Design the cover over the mains wiring corner of a rack power shelf. The installer removes it to connect the supply, and the supply cable hangs on it: 100 N of pull.

Take x from the shelf's mid-width (right from behind), y forward from the rear panel's inner face, z up from the shelf's underside.

It lies on the rear panel's outer face, y −1.5, and closes an opening from x 143 to 214.5, z 13.5 to 74. M3 threads wait at x 163.2, z 7.5 and 80. The tray's side has its outer face at x 217.5 and a notch at y 0 to 40, z 27 to 59; the shelf slides in past a rack post at x 225. The terminal block inside fills x 154 to 182.

Provide two 22.2 mm entries for conduit fittings, one at the rear, one through the side notch. Some exhaust air leaves here too. Indoors; 1,500 a year.

The cable's pull picks the material. With the rear entry at x 200.5, 100 N acts 37 mm from the line of the two screws. In 1.9 mm steel the slotted section sees about 96 MPa. In 1.5 mm aluminium it would bend roughly six times as far.

So it is DC01 steel, punched, folded once and zinc plated. The fold wraps the corner: the side leg is 48 mm long and covers the notch. Its outside is at x 220.9, 4 mm short of the rack post.

The rear entry sits to the right of the terminal block, with 7 mm between the hole's edge and the block, so the cable does not come in across the block's face. The side entry is a knockout sheared 1.5 mm deep, so it stays closed until needed. The rear entry is punched open: with the cable at the side and nothing in it, it is a 22.2 mm hole through which a finger reaches the mains terminals, 37 mm from its edge. So a steel closing plug for a 1/2 in knockout comes with each cover, and the installer puts it into the rear entry whenever the side one is used.

Slots of 16 x 3.2 mm let air out, and the last column runs round the corner. The lowest row, at z 12, lies over the panel below the opening and passes next to none. The left edge laps 3.5 mm over the panel beside the opening.

The part in FreeCAD (millimetres):

```python
"""AC cover. It laps over the end of the rear panel."""

import FreeCAD as App
import Part
from FreeCAD import Vector

WIDTH = 432
HALF = WIDTH / 2
T = 1.52  # all aluminium sheet; bent at a radius of one thickness
M3_CLEAR = 3.4
PANEL_H = 85.5
AC_X = 139.5
PANEL_SCREW_X = [11.7 + 151.5 * i for i in (-1, 0, 1)]  # the last one holds the AC cover
PANEL_SCREW_Z = (7.5, 80)
VENT, VENT_PITCH, VENT_TOP = (16, 3.2), (19.8, 7.8), 66.6
AC_VENT_X = 152.5
ALL_ROWS = range(8)
CLAMP_ROWS = (0, 1, 5, 6, 7)
AC_VENT_ROWS = [ALL_ROWS] * 2 + [CLAMP_ROWS] * 2
AC_T = 1.9  # steel, for a pull of 100 N on the cable
AC_SIDE_X, AC_SIDE_L = HALF + 2 * T + AC_T, 48
ENTRY_D, ENTRY_X, ENTRY_Y = 22.2, 200.5, 23  # 1/2 in conduit knockouts
ENTRY_Z = VENT_TOP - 3 * VENT_PITCH[1]
KNOCKOUT_H = 1.5  # sheared all round but for two tabs, which are not drawn

X, Y, Z = Vector(1, 0, 0), Vector(0, 1, 0), Vector(0, 0, 1)


def vents(first_x, columns):
    return [(first_x + i * VENT_PITCH[0], VENT_TOP - j * VENT_PITCH[1]) for i, rows in enumerate(columns) for j in rows]


def slot(center, along, length, width, depth):
    """Upright slot with round ends, extruded by the vector depth."""
    r = width / 2
    a = center - along * (length / 2 - r)
    b = center + along * (length / 2 - r)
    up = Z * r
    outline = [
        Part.LineSegment(a - up, b - up),
        Part.Arc(b - up, b + along * r, b + up),
        Part.LineSegment(b + up, a + up),
        Part.Arc(a + up, a - along * r, a - up),
    ]
    return Part.Face(Part.Wire([g.toShape() for g in outline])).extrude(depth)


slots = vents(AC_VENT_X, AC_VENT_ROWS)
corner_slots = slots[-len(CLAMP_ROWS):]
corner_x = corner_slots[0][0]

front_y = -T - AC_T
end_y = front_y + AC_SIDE_L
bend = Vector(AC_SIDE_X - 2 * AC_T, front_y + 2 * AC_T, 0)

# the bent sheet
profile = Part.Wire([
    Part.makeLine(Vector(AC_X, -T, 0), Vector(bend.x, -T, 0)),
    Part.makeCircle(AC_T, bend, Z, 270, 360),
    Part.makeLine(Vector(AC_SIDE_X - AC_T, bend.y, 0), Vector(AC_SIDE_X - AC_T, end_y, 0)),
    Part.makeLine(Vector(AC_SIDE_X - AC_T, end_y, 0), Vector(AC_SIDE_X, end_y, 0)),
    Part.makeLine(Vector(AC_SIDE_X, end_y, 0), Vector(AC_SIDE_X, bend.y, 0)),
    Part.makeCircle(2 * AC_T, bend, Z, 270, 360),
    Part.makeLine(Vector(bend.x, front_y, 0), Vector(AC_X, front_y, 0)),
    Part.makeLine(Vector(AC_X, front_y, 0), Vector(AC_X, -T, 0)),
])
cover = Part.Face(profile).extrude(Vector(0, 0, PANEL_H))

# vents and the first entry, which a closing plug shuts when the second is used
cover = cover.cut([slot(Vector(x, front_y, z), X, *VENT, Y * (2 * AC_T)) for x, z in slots])
cover = cover.cut(Part.makeCylinder(ENTRY_D / 2, 2 * AC_T, Vector(ENTRY_X, front_y, ENTRY_Z), Y))

# the last column runs round the corner
cover = cover.cut([
    Part.makeBox(AC_SIDE_X - corner_x, 2 * AC_T, VENT[1], Vector(x, front_y, z - VENT[1] / 2))
    for x, z in corner_slots
])
cover = cover.cut([
    slot(Vector(AC_SIDE_X, AC_T - T, z), Y, VENT[0] / 2, VENT[1], X * -AC_T)
    for _, z in corner_slots
])

# the second entry, a knockout
knockout = Part.makeCylinder(
    ENTRY_D / 2, KNOCKOUT_H, Vector(AC_SIDE_X - AC_T - KNOCKOUT_H, ENTRY_Y, ENTRY_Z), X
)
recess = Part.makeCylinder(ENTRY_D / 2, KNOCKOUT_H, Vector(AC_SIDE_X - KNOCKOUT_H, ENTRY_Y, ENTRY_Z), X)
cover = cover.cut(recess).fuse(knockout)

# screw holes
cover = cover.cut([
    Part.makeCylinder(M3_CLEAR / 2, 2 * AC_T, Vector(PANEL_SCREW_X[-1], front_y, z), Y)
    for z in PANEL_SCREW_Z
])

result = cover.removeSplitter()
Part.show(result)
```
